A 2.5 mm pushrod leaves the dry hull of a model submarine through its acetal bulkhead, and a rubber bellows keeps the water out. Design the fitting that joins bellows to bulkhead.

Measured inward from the bulkhead's wet face:
- a counterbore 8.6 mm across and 2 mm deep, with a lead-in that opens to 9.3 mm over the first 0.6 mm, for an O-ring 7 × 1 mm;
- then a 7 mm hole to a depth of 11 mm;
- then a 5 mm hole right through.

The bellows' cuff has a 6.4 mm bore and is 6 mm long. It is tied on with 0.6 mm wire.

The rod slides 6 mm each way and wanders up to 1 mm off the fitting's centre. It must not touch. Outside is chlorinated water at up to 0.3 bar. Two are needed a year, and they are never taken out.

The fitting is turned in free-cutting brass and pressed in. Its knurled seat reaches 10 mm deep and is 7.06 mm across, an interference of 0.06 mm in the 7 mm hole.

The knurl doesn't seal; the O-ring does. A collar 8.4 mm across and 0.6 mm long, under the flange, pushes the ring past the lead-in. There the ring has 0.77 mm of radial room for its 1 mm cord, a squeeze of 23 %. The flange, 11 mm across and 1.5 mm thick, covers the counterbore and stops the pressing.

The seat is knurled only at depths from 2.5 to 10 mm. If the knurl ran right up to the collar, the ring, 0.6 to 2 mm deep, would lie on it and water could creep through the grooves under it. So the 1.9 mm between knurl and collar stay smooth, at 7.06 mm across.

On the wet side the tail is 6 mm long. A 6.4 mm neck takes the cuff for 4 mm, then a 7 mm bead, 2 mm long, stops the tied cuff from slipping off.

The 5 mm bore leaves 1.25 mm round a centred rod, so 0.25 mm remains when the rod is 1 mm aside. The neck's wall is then 0.7 mm.

The part in build123d (millimetres):

```python
"""Rod nipple."""

import math
from collections import namedtuple
from build123d import *

EDGE = 0.3  # chamfer on turned edges
PRESS = 0.06  # interference of the knurled seats in plastic
FLANGE_T = 1.5
NIPPLE_SEAT, NIPPLE_SEAT_L, NIPPLE_BORE, NIPPLE_FLANGE, NIPPLE_TAIL, NIPPLE_TAIL_L = 7, 10, 5, 11, 6.4, 6
NIPPLE_BEAD = 7
NIPPLE_BEAD_L = 2
SMALL_CORD = 1
CORD_SQUEEZED, CORD_ROOM = 0.8, 1.4  # depth and width of an O-ring's room, in cords
CORD_LEAD_IN, CORD_LEAD_ANGLE = 0.35, 30  # in cords: the room's mouth is wider than the ring on its fitting
CORD_COLLAR, COLLAR_PLAY = 0.6, 0.2  # a collar under the flange, so many cords long, pushes the ring past the lead-in


def stepped(z, *steps, bore=False, edge=EDGE):
    """(radius, z) corners of a stepped shaft or bore from its (diameter, length) steps, with the outer edges chamfered."""
    away, points = (1 if bore else -1), []
    for k, (d, length) in enumerate(steps):
        ends = []
        for other in (k - 1, k + 1):
            rise = (steps[other][0] - d) / 2 * away if 0 <= other < len(steps) else 2 * edge
            ends.append(min(edge, rise / 2) if rise > 0 else 0)
        start = [(d / 2 + away * ends[0], z), (d / 2, z + ends[0])] if ends[0] else [(d / 2, z)]
        z += length
        points += start + ([(d / 2, z - ends[1]), (d / 2 + away * ends[1], z)] if ends[1] else [(d / 2, z)])
    return points


def half_section(outside, inside=None):
    """The half section of a turned piece, on Plane.XZ. A point with a third number is reached by a convex arc of that radius."""
    inside = inside or [(0, outside[0][1]), (0, outside[-1][1])]
    points = [*outside, *reversed(inside), outside[0][:2]]
    with BuildSketch(Plane.XZ) as section:
        with BuildLine():
            for a, b in zip(points, points[1:]):
                if len(b) == 3:
                    RadiusArc(a[:2], b[:2], -b[2])
                elif math.dist(a[:2], b) > 1e-6:
                    Line(a[:2], b)
        make_face()
    return section.sketch


def groove_section(root_d, z, width):
    with BuildSketch(Plane.XZ) as section:
        with Locations((root_d / 2, z)):
            Rectangle(5, width, align=Align.MIN)
    return section.sketch


Room = namedtuple("Room", "d depth mouth lead collar")


def cord_room(seat_d, cord):
    """The counterbore that holds an O-ring round a pressed fitting: its mouth and the length of its lead-in, and the length of the fitting's collar."""
    d, lead_in = seat_d + 2 * CORD_SQUEEZED * cord, CORD_LEAD_IN * cord
    return Room(d, (CORD_COLLAR + CORD_ROOM) * cord, d + 2 * lead_in, lead_in / math.tan(math.radians(CORD_LEAD_ANGLE)), CORD_COLLAR * cord)


def pressed_shank(seat_d, length, room):
    """(radius, z) corners of a fitting's knurled seat and its collar, up to the flange at z = 0."""
    seat_r, collar_r = (seat_d + PRESS) / 2, (room.d - COLLAR_PLAY) / 2
    return [(seat_r - EDGE, -length), (seat_r, EDGE - length), (seat_r, -room.collar), (collar_r, -room.collar), (collar_r, 0)]


NIPPLE_ROOM = cord_room(NIPPLE_SEAT, SMALL_CORD)
# The seat is knurled only from 2.5 to 10 under the flange: the O-ring lies on the smooth land between knurl and collar.
NIPPLE_OUTSIDE = [*pressed_shank(NIPPLE_SEAT, NIPPLE_SEAT_L, NIPPLE_ROOM), *stepped(0, (NIPPLE_FLANGE, FLANGE_T), (NIPPLE_BEAD, NIPPLE_TAIL_L))]
NIPPLE_NECK_L = NIPPLE_TAIL_L - NIPPLE_BEAD_L


def bored(outside, bore):
    with BuildPart() as piece:
        revolve(half_section(outside), Axis.Z)
        Hole(bore / 2)
    return piece.part


with BuildPart() as nipple:
    add(bored(NIPPLE_OUTSIDE, NIPPLE_BORE))
    revolve(groove_section(NIPPLE_TAIL, FLANGE_T, NIPPLE_NECK_L), Axis.Z, mode=Mode.SUBTRACT)

result = nipple.part
```
